The brush of a beach robot is driven by a toothed belt on the outside of the head's side plate. A lower guard already surrounds the belt up to 27 mm from the plate; this part closes it. Heights are from the plate's outer face.

- Lower guard: a rim 3 thick with rounded ends, 68 wide and 261.5 long outside. Between the belt's runs it has two posts, 56 and 92 from the brush's axis.
- The plate, 4 thick, has an M4 thread under each post.
- The two pulleys reach a height of 40.
- At work, bolt heads on the frame pass at a height of 48.
- For service the head is raised, and the bare frame is then at 60. The cap must come off there without removing the pulleys.
- Keeps out fingers and litter, in sand and salt spray.
- Five a year.

The height decides this part. The pulleys end at 40 and the bolt heads pass at 48, so I put the cap's outside at 45. With a top 3 thick, the pulleys have 2 mm inside and the bolt heads 3 outside.

The cap is 18 high. To clear the pulleys it has to move out by 13, and the raised head leaves 15. A full-height guard would need 40.

It is a rounded shell with 3 mm walls that repeats the lower guard's outline, so the rims meet edge to edge. At five a year I print it in PA12 powder and paint it. The outer edge is rounded by 4.

Two posts, 14 across and 23 long, stand on the lower ones. Their screw heads are sunk to a height of 31, out of the way of the frame. From there an M4 x 35 ends flush with the plate's far side, 31 + 4.

These screws need more room than the cap. To leave it, each would have to come out until the top of its own head is at 45 + 35 + 4 = 84, and with the robot's head fully raised the frame is in the way. So the screws stay in the plate, and the cap's posts have keyholes. Raise the robot's head fully, switch off and turn each screw out by three turns, which is 2.1 mm. Slide the cap 9 away from the brush, until the wide holes in its posts lie over the screw heads, and take it off. The heads then end at 31 + 4 + 2.1 = 37.1, lower than the pulleys, so the cap's 13 clears them too. The 1.9 mm of thread left in the plate keeps the lower guard on. The cap goes back on in the reverse order; at the first fitting, too, the screws go in before it.

A 3 mm key with a short arm of 20 fits under the frame: in the screw it reaches 33 + 20 = 53, and 55 after three turns. Only 15 is free in front of the cap, so lean the short arm over to start it into the hole.

Each screw head lies 1 mm deep in its seat. A screw must lose nearly one and a half turns before it lets the cap slide, and then the cap's weight still holds it, because it comes free upward. The keyholes leave less of a seat under the heads, so tighten the screws gently, to about 0.3 N m. Over each head a gap of 3 leads into the guard. It keeps out fingers and litter, but not sand, whose grains measure up to 2.

The part in build123d (millimetres):

```python
"""Guard cap."""

from build123d import *

CLEAR = {3: 3.4, 4: 4.5, 5: 5.5, 6: 6.6, 8: 9, 10: 10.5, 12: 12.5}  # clearance holes
WALL = 3
PULLEY_TEETH = 24
PULLEY_PITCH = 5
BRUSH_BELT_TEETH = 95
PULLEYS_APART = (BRUSH_BELT_TEETH - PULLEY_TEETH) * PULLEY_PITCH / 2
GUARD_SPLIT, GUARD_SEAT, GUARD_H, GUARD_POSTS = 27, 31, 45, (56, 92)
GUARD_SLIDE, SLIDE_FLOOR, SLIDE_ROOF = 9, 32, 38  # the cap slides so far to come off the loosened screws, whose heads pass between these heights


def pins(spots, diameter, start, end, plane=Plane.XY, mode=Mode.ADD):
    """Round features at spots of a plane, between two heights above it."""
    with Locations([plane.location * Pos(*spot, (start + end) / 2) for spot in spots]):
        Cylinder(diameter / 2, abs(end - start), mode=mode)


def holes(spots, diameter, start=-500, end=500, plane=Plane.XY):
    pins(spots, diameter, start, end, plane, Mode.SUBTRACT)


def block(xs, ys, zs, mode=Mode.ADD):
    with Locations((min(xs), min(ys), min(zs))):
        Box(*(abs(b - a) for a, b in (xs, ys, zs)), align=Align.MIN, mode=mode)


start = GUARD_SPLIT
end = GUARD_H

width, posts = 68, [(x, 0) for x in GUARD_POSTS]
with BuildPart() as guard:
    with BuildSketch():
        with Locations((PULLEYS_APART / 2, 0)):
            SlotCenterToCenter(PULLEYS_APART + 16, width)
    extrude(amount=GUARD_H)
    fillet(guard.edges().group_by(Axis.Z)[-1], 4)
    with BuildSketch():
        with Locations((PULLEYS_APART / 2, 0)):
            SlotCenterToCenter(PULLEYS_APART + 16, width - 2 * WALL)
    extrude(amount=GUARD_H - WALL, mode=Mode.SUBTRACT)
    block((GUARD_POSTS[0] - 8, GUARD_POSTS[1] + 8), (1 - width / 2, width / 2 - 1), (0, WALL))
    slides = [(x - GUARD_SLIDE / 2, 0) for x in GUARD_POSTS]
    for across, low, high, mode in ((14, 0, GUARD_H - 1, Mode.ADD),  # the posts
                                    (CLEAR[4], 0, SLIDE_FLOOR, Mode.SUBTRACT),  # room for the screws
                                    (9, SLIDE_FLOOR, SLIDE_ROOF, Mode.SUBTRACT)):  # and for their heads
        with BuildSketch(Plane.XY.offset(low)):
            with Locations(slides):
                SlotCenterToCenter(GUARD_SLIDE, across)
        extrude(amount=high - low, mode=mode)
    holes([(x - GUARD_SLIDE, 0) for x in GUARD_POSTS], 8.5, 0, SLIDE_FLOOR)  # the heads go in and out here
    holes(posts, 8.5, GUARD_SEAT, GUARD_H)
    block((-width, PULLEYS_APART + width), (-width, width), (start, end), Mode.INTERSECT)

result = guard.part
```
